A camera drone's landing leg swings between two of these plates, which hang under the fuselage. Positions are (x outward from the aircraft's centre, z up from its deck), in mm.

- Top edge meets the fuselage at z -2.
- Leg shaft with M3 ends at (92, -39). A hard landing puts 290 N here on each plate, outward and up.
- Crank bush, 12 mm outside, at (49, -31): 265 N.
- M3 screws: crank stop (55.9, -20.2), spring (36, -46), guide pad (110, -36).
- 2.5 mm screws: cross bars (45, -6) and (100, -6); servo feet at x 34.35 and 83.85, z -26 and -36; board case (75, -13) and (115, -13); power outlet (104, -18) and (118, -18).
- A 12 mm rail passes at (62, -11).
- The same plate serves all four places; 6,000 a year.

Every interface lies in one plane, so this is a flat plate: phenolic laminate, 2 mm thick, routed in one pass with all its holes.

The leg shaft's M3 screw is the hardest point. If it bears on the hole, 290 / (3 × 2) = 48 MPa. The nearest edge is 13 mm from that hole. A servo screw's hole is nearer, at 5.7 mm, but on the side away from the load. The outline drops to z -62 beneath the shaft. The crank's bush spreads its load over 12 mm, 265 / (12 × 2) = 11 MPa, and is pressed into a 12.0 mm hole.

The rail's hole is 12.1 mm, so the tube slides through. Screw holes have 0.2 mm of play.

All the hole patterns are cut in every plate, including those for the board case and the outlet, so there is one part to stock. A 16 × 17 mm window lies between crank and leg shaft; its corners have a 1.3 mm radius, for the cutter.

CAD program (CadQuery, mm):

```python
"""Side plate, drawn flat: x runs outward from the aircraft's centre, y up from its deck (the brief's z), and z through the thickness."""

from math import acos, atan2, cos, degrees, dist, hypot, radians, sin
import cadquery as cq

PLATE_T = 2
CLEAR_25 = 2.7
CLEAR_3 = 3.2
LEG_PIVOT = (92, -39)
LEG_RISE, LEG_SWING = 9.5, 84
LEG_PIN = (-19, 11)
SPRING_FROM = (36, -46)
SIDE_FROM = 31
GUIDE_AT = (110, -36)
CROSS_BARS, BAR = (45, 100), 8
SERVO_AT = (49, -31)
SERVO_HOLES = [(x, y) for x in (-14.65, 34.85) for y in (5, -5)]  # standard servo, ears on 49.5 x 10
CRANK = 18
EYE_R = 5
BUSH_D = 12
PAST_CENTRE, CRANK_STOP_D, CRANK_STOP_X = 4, 6, 10  # the lowered leg's load holds the crank against its stop, so the servo can be switched off
LEG_BOX_AT = (95, -13)
LEG_BOX_SCREWS = [(-20, 0), (20, 0)]
OUTLET_AT, OUTLET_SCREWS = (111, -18), [(7, 0), (-7, 0)]
RAIL_D, RAIL_X = 12, 62
UPPER_RAIL_Z = -11


def polar(r, angle, about=(0, 0)):
    return about[0] + r * cos(radians(angle)), about[1] + r * sin(radians(angle))


def turn(point, angle, about=(0, 0)):
    """A point turned about the origin, then moved to about."""
    return polar(hypot(*point), degrees(atan2(point[1], point[0])) + angle, about)


def shifted(points, by):
    return [(x + by[0], y + by[1]) for x, y in points]


PIN_UP, PIN_DOWN = turn(LEG_PIN, LEG_RISE, LEG_PIVOT), turn(LEG_PIN, LEG_RISE - LEG_SWING, LEG_PIVOT)
LINK = round(dist(SERVO_AT, PIN_DOWN) - CRANK, 1)


def heading(a, b):
    return degrees(atan2(b[1] - a[1], b[0] - a[0]))


CRANK_UP = heading(SERVO_AT, PIN_UP) - degrees(acos((CRANK ** 2 + dist(SERVO_AT, PIN_UP) ** 2 - LINK ** 2) / (2 * CRANK * dist(SERVO_AT, PIN_UP))))
CRANK_SWING = round(heading(SERVO_AT, PIN_DOWN) + PAST_CENTRE - CRANK_UP)
CRANK_STOP = turn((CRANK_STOP_X, EYE_R + CRANK_STOP_D / 2), CRANK_UP + CRANK_SWING, SERVO_AT)


def outline(corners, thickness):
    """A plate through corners (x, y, radius)."""
    body = cq.Workplane("XY").polyline([(x, y) for x, y, _ in corners]).close().extrude(thickness)
    for x, y, radius in corners:
        body = body.edges(cq.selectors.NearestToPointSelector((x, y, thickness / 2))).fillet(radius)
    return body


plate = outline([(SIDE_FROM, -PLATE_T, 1), (SIDE_FROM, -52, 3), (81, -52, 6), (88, -62, 3), (105, -62, 3), (125, -22, 4), (125, -PLATE_T, 1)], PLATE_T)
window = cq.Workplane("XY").center(69, -35.5).rect(16, 17).extrude(PLATE_T).edges("|Z").fillet(1.3)

result = (
    plate.cut(window)
    .faces(">Z").workplane(origin=(0, 0, 0))
    .pushPoints([(RAIL_X, UPPER_RAIL_Z)]).hole(RAIL_D + 0.1)
    .pushPoints([SERVO_AT]).hole(BUSH_D)
    .pushPoints([SPRING_FROM, LEG_PIVOT, CRANK_STOP, GUIDE_AT]).hole(CLEAR_3)
    .pushPoints(shifted(SERVO_HOLES, SERVO_AT)).hole(CLEAR_25)
    .pushPoints([(x, -PLATE_T - BAR / 2) for x in CROSS_BARS] + shifted(LEG_BOX_SCREWS, LEG_BOX_AT) + shifted(OUTLET_SCREWS, OUTLET_AT)).hole(CLEAR_25)
)
```
